Please design the pinion that takes the drive to the crank axle of a small clockwork walker. It has to turn 5.6 times for each turn of the main gear.

That gear is steel, 0.8 mm thick, with 56 teeth of module 0.5, 20 degrees and a profile shift of −0.35. The centres are 16.5 mm apart. Measured from the figure's middle, the gear runs between 6.2 and 7.0 mm, and can wander up to 0.3 mm.

The axle has a seat of 2.2 mm, 3 mm long, from 4.85 to 7.85 mm. Its knurl stands 0.08 mm over that diameter. The seat ends inward at a 2.8 mm shoulder, and the pinion comes from the outer end over a 2 mm journal.

In normal running the gear gives up to 72 N mm. If the feet are held after overwinding it can be 180. The teeth are oiled once, at assembly. 30,000 a year.

56 / 5.6 gives ten teeth, and the unchanged centre distance calls for a shift of +0.35 against the gear's −0.35. That suits a ten-toothed pinion, whose roots would otherwise be cut thin.

Brass C260 runs well on steel with little oil. The blank is headed and pierced, and the teeth are hobbed.

At 180 N mm the tooth force is 180 / 14 = 13 N. Taken at the tip, and on only 0.8 mm of width, it bends the 0.77 mm root with about 180 MPa. That is a rare load; running gives less than half.

The pinion is 3 mm long and fills the seat. The gear stays on the teeth wherever it wanders, and the knurl grips along nearly the whole bore. The bore is 2.2 mm, so it slips over the journal and bites only on the seat, up to the shoulder. Between bore and roots 0.95 mm of brass remains. One end of the bore has a 0.2 mm lead-in.

The model, in FreeCAD:

```python
"""Axle pinion. Its axis is z. The outer end lies at z = 0, 7.85 mm from the figure's middle; the end with the lead-in goes on first and meets the axle's shoulder at z = -3."""

import math
import FreeCAD as App
import Part
from FreeCAD import Vector


def polar(length, degrees):
    return Vector(length * math.cos(math.radians(degrees)), length * math.sin(math.radians(degrees)), 0)


AXLE_SEAT = 2.2
MODULE, PRESSURE_ANGLE, SHIFT, BACKLASH = 0.5, 20, 0.35, 0.1
PINION_TEETH = 10
PINION_L = 3


def teeth(count, shift):
    """The outline of an involute gear, with a tooth on +x."""
    pitch, angle = MODULE * count / 2, math.radians(PRESSURE_ANGLE)
    base, root, tip = pitch * math.cos(angle), pitch - MODULE * (1.25 - shift), pitch + MODULE * (1 + shift)
    involute = lambda r: math.tan(a := math.acos(min(base / r, 1))) - a
    half = lambda r: math.degrees((math.pi / 2 + 2 * shift * math.tan(angle) - BACKLASH / 2 / MODULE) / count + involute(pitch) - involute(r))
    start = max(base, root)
    middle = (start + tip) / 2
    edges = []
    for k in range(count):
        turn = 360 * k / count
        point = lambda r, side: polar(r, turn + side * half(r))
        if root < base:
            edges.append(Part.LineSegment(point(root, -1), point(base, -1)).toShape())
        edges.append(Part.Arc(point(start, -1), point(middle, -1), point(tip, -1)).toShape())
        edges.append(Part.LineSegment(point(tip, -1), point(tip, 1)).toShape())
        edges.append(Part.Arc(point(tip, 1), point(middle, 1), point(start, 1)).toShape())
        if root < base:
            edges.append(Part.LineSegment(point(base, 1), point(root, 1)).toShape())
        edges.append(Part.LineSegment(point(root, 1), polar(root, turn + 360 / count - half(root))).toShape())
    return Part.Face(Part.Wire(edges))


bore = AXLE_SEAT

toothed = teeth(PINION_TEETH, SHIFT).extrude(Vector(0, 0, -PINION_L))
toothed = toothed.cut(Part.makeCylinder(bore / 2, PINION_L + 2, Vector(0, 0, -PINION_L - 1)))
lead_in = [e for e in toothed.Edges if e.isClosed() and abs(e.CenterOfMass.z + PINION_L) < 1e-4]
toothed = toothed.makeChamfer(0.2, lead_in)

result = toothed
Part.show(result)
```
